- Fixed shaft on which a vee-grooved guide roller turns; it also sets the roller against its rail.
- Datum: the middle of the roller's groove, z towards its free end.
- Two taper roller bearings 32007 (bore 35, 18 wide) sit from z = 8 to 26 and from -8 to -26. A lock nut KM7 with tab washer sets them from the free end; the roller's cap leaves room up to z = 38.
- A lip seal for a 45 mm shaft runs between z = -28 and -36. The roller ends at -36.
- The carriage plate's face is at z = -90. The plate is 30 thick, with a 40 mm bore.
- Load: up to 24.0 kN across the shaft, at z = 0.
- The roller must be adjustable by at least 1.5 mm each way, with a spanner from the roller's side, and then hold.
- Flux dust, slow rolling.
- 480 a year.

A roller 90 mm off its plate makes this shaft a short, heavily loaded cantilever: 24.0 kN x 90 mm = 2.2 kN m at the plate.

If the clamping gave no help, the 40 mm seat would see 340 MPa. Hence 42CrMo4, turned from heat-treated bar. In service a 70 mm collar is pulled against the plate by a nut on an M30x2 tail and takes most of that moment. At the inner bearing the 35 mm journal sees 24.0 x 26 = 624 N m, or 148 MPa.

Seat and tail are turned 2 mm off the journal's axis, in offset jaws. Turning the shaft in its bore therefore moves the roller by 2 mm each way. Two flats, 60 apart, lie on the collar next to the roller, where a spanner fits; the nut then locks the setting.

The journal is ground for the bearings and steps up to 45 for the seal. The free end has an M35x1.5 thread and a groove for the washer's tab.

Three inner corners round the shaft are rounded: at z = -26, where the journal meets its shoulder, at z = -39, where the seal's 45 mm meets the collar, and at z = -90, where the seat meets the collar. All lie where the shaft bends, and a sharp corner there starts cracks. The first has a radius of 0.8 mm, which the bearing's 1 mm corner clears. The second sees 24.0 x 39 = 936 N m, or 105 MPa, and has a radius of 2 mm, which ends 1 mm short of the roller and its seal. The third has a round-bottomed groove in the collar's face, close round the seat, 2 mm wide and 1 mm deep, so that the collar still lies flat on the plate.

The part in CadQuery (millimetres):

```python
"""Eccentric shaft."""

import cadquery as cq

ROLLER_W = 72
ROLLER_OUT = 90
ECCENTRIC = 2
BEARING_BORE = 35
BEARING_W = 18
ROLLER_RIB = 16
SEAL_BORE = 45
COLLAR_D = 70
COLLAR_FLATS = 60
FLATS_L = 20
COLLAR_GAP = 3
SHAFT_SEAT, SHAFT_SEAT_L, SHAFT_TAIL, SHAFT_THREAD = 40, 27, 64, 30
TAB_SLOT = 8
TAB_SLOT_R = 17
SHOULDER_FILLET, COLLAR_FILLET = 0.8, 2  # the first clears the bearing's 1 mm corner
RELIEF_R = 1  # round-bottomed groove in the collar's face, close round the seat
CONE_SEAT = BEARING_BORE - 0.02
BEARING_END = ROLLER_RIB / 2 + BEARING_W
COLLAR_Z = -ROLLER_W / 2 - COLLAR_GAP
SHAFT_NOSE = ROLLER_W / 2 + 1


def turned(profile, x=0):
    """Revolves points (diameter, z) about an upright axis through x."""
    points = [(x + d / 2, z) for d, z in profile]
    return cq.Workplane("XZ").polyline(points).close().revolve(360, (x, 0, 0), (x, 1, 0))


JOURNAL = [(BEARING_BORE - 2, SHAFT_NOSE), (BEARING_BORE, SHAFT_NOSE - 1), (BEARING_BORE, BEARING_END), (BEARING_BORE - 2.4, BEARING_END),
           (BEARING_BORE - 2.4, BEARING_END - 3), (CONE_SEAT, BEARING_END - 3), (CONE_SEAT, -BEARING_END),
           (SEAL_BORE - 1, -BEARING_END), (SEAL_BORE, -BEARING_END - 1), (SEAL_BORE, COLLAR_Z), (COLLAR_D - 2, COLLAR_Z),
           (COLLAR_D, COLLAR_Z - 1)]
SEAT_END, TAIL_END = -ROLLER_OUT - SHAFT_SEAT_L, -ROLLER_OUT - SHAFT_TAIL
TAIL = [(SHAFT_THREAD - 3, TAIL_END), (SHAFT_THREAD, TAIL_END + 1.5), (SHAFT_THREAD, SEAT_END - 4), (SHAFT_THREAD - 3, SEAT_END - 4),
        (SHAFT_THREAD - 3, SEAT_END),
        (SHAFT_SEAT - 2, SEAT_END), (SHAFT_SEAT - 0.05, SEAT_END + 1), (SHAFT_SEAT - 0.05, -ROLLER_OUT)]

p = turned([(0, SHAFT_NOSE), *JOURNAL, (COLLAR_D, -ROLLER_OUT), (0, -ROLLER_OUT)])
for z, r in ((-BEARING_END, SHOULDER_FILLET), (COLLAR_Z, COLLAR_FILLET)):
    rims = p.edges("%CIRCLE").filter(lambda e: abs(e.Center().z - z) < 0.1)
    p = rims.sort(lambda e: e.radius())[0].fillet(r)  # the smallest rim is the inner corner

inner = ECCENTRIC + (SHAFT_SEAT - 0.05) / 2
outer = inner + 2 * RELIEF_R
relief = (
    cq.Workplane("XZ")
    .moveTo(inner, -ROLLER_OUT)
    .lineTo(outer, -ROLLER_OUT)
    .threePointArc((inner + RELIEF_R, RELIEF_R - ROLLER_OUT), (inner, -ROLLER_OUT))
    .close()
    .revolve(360, (ECCENTRIC, 0, 0), (ECCENTRIC, 1, 0))
)
p = p.cut(relief).union(turned([(0, TAIL_END), *TAIL, (0, -ROLLER_OUT)], ECCENTRIC))

# for the tab of lock washer MB7
tab_slot = (
    cq.Workplane("XY", origin=(TAB_SLOT_R, 0, SHAFT_NOSE))
    .circle(TAB_SLOT / 2)
    .extrude(-(SHAFT_NOSE - BEARING_END + 1))
)
flats = (
    cq.Workplane("XY", origin=(0, 0, COLLAR_Z - FLATS_L))
    .pushPoints([(0, s * (COLLAR_FLATS + COLLAR_D) / 2) for s in (-1, 1)])
    .rect(2 * COLLAR_D, COLLAR_D)
    .extrude(FLATS_L)
)

result = p.cut(tab_slot).cut(flats)
```
